Two steel dowels turn the table of a welding positioner. The table is live with welding current and the dowels are not, so each dowel needs an insulating socket in the table. That makes 800 a year.

Given, from the table's underside upward:
- a blind seat in the steel table, 24 across and 15 deep, in which the socket must stay by itself;
- a dowel 16 across, which reaches 11.5 into the table and must slide in without play that can be felt;
- the dowels stand 170 apart across the turning axis, and the table's drive peaks at 1,029 N m, both ways;
- the table's underside rests on another insulator, and nothing may stand proud of it;
- the table gets warm from welding.

At peak torque each dowel pushes with 1,029 / 0.17 = 6.1 kN, if both share. The dowel stands in 11.3 mm of bore, of which the chamfer at the mouth takes 0.6 and the one on the dowel's end up to 3. Over the 16 × 7.7 mm left that is 49 MPa, which phenolic laminate bears and a soft plastic would not keep to size when warm. The cup is turned from rod.

It holds itself by a press fit: the outside is 24.08 in a 24 mm seat. Pressing closes the bore by about as much. Turned 16.08, it would end at 16.00, and that is too tight: a dowel that is pressed into its hub is m6, 16.007 to 16.018, and would have to be forced in against 0.01 to 0.02 mm. So the bore is turned 16.00 and closes to about 15.92, and a bottoming reamer opens it to between 16.03 and 16.05 once the cup is in the table. The dowel then slides in with 0.01 to 0.04 mm of play.

The wall is 4 mm thick all round. The bore ends 12.5 from the table's underside, which leaves a 2.5 mm floor against the live steel and 1 mm of air over the dowel's end. The mouth lies 0.2 mm inside the table, so the cup never lifts the table off its insulator. A chamfer on the outer edges starts the cup in its seat.

The part in OpenSCAD (millimetres):

```openscad
// Dowel cup.

$fn = 96;

LEAD_IN = 0.6;

TABLE_PIN = 16;  // two dowels in the hub drive the table, through phenolic cups
TABLE_CUP_SEAT = 24;
TABLE_CUP_SEAT_DEPTH = 15;

DOWEL_CUP = TABLE_CUP_SEAT + 0.08;
DOWEL_CUP_START = 0.2;
DOWEL_CUP_FLOOR = 12.5;

// Half section, with a chamfer on every outside corner
module half_section() {
    r = DOWEL_CUP / 2;
    bore = TABLE_PIN / 2;  // the bore closes as the cup is pressed in, and is then reamed to 16.03 to 16.05
    bottom = DOWEL_CUP_START;
    top = TABLE_CUP_SEAT_DEPTH;

    polygon([
        [r - LEAD_IN, bottom],
        [r, bottom + LEAD_IN],
        [r, top - LEAD_IN],
        [r - LEAD_IN, top],
        [0, top],
        [0, DOWEL_CUP_FLOOR],
        [bore, DOWEL_CUP_FLOOR],
        [bore, bottom + LEAD_IN],
        [bore + LEAD_IN, bottom]
    ]);
}

rotate_extrude() half_section();
```
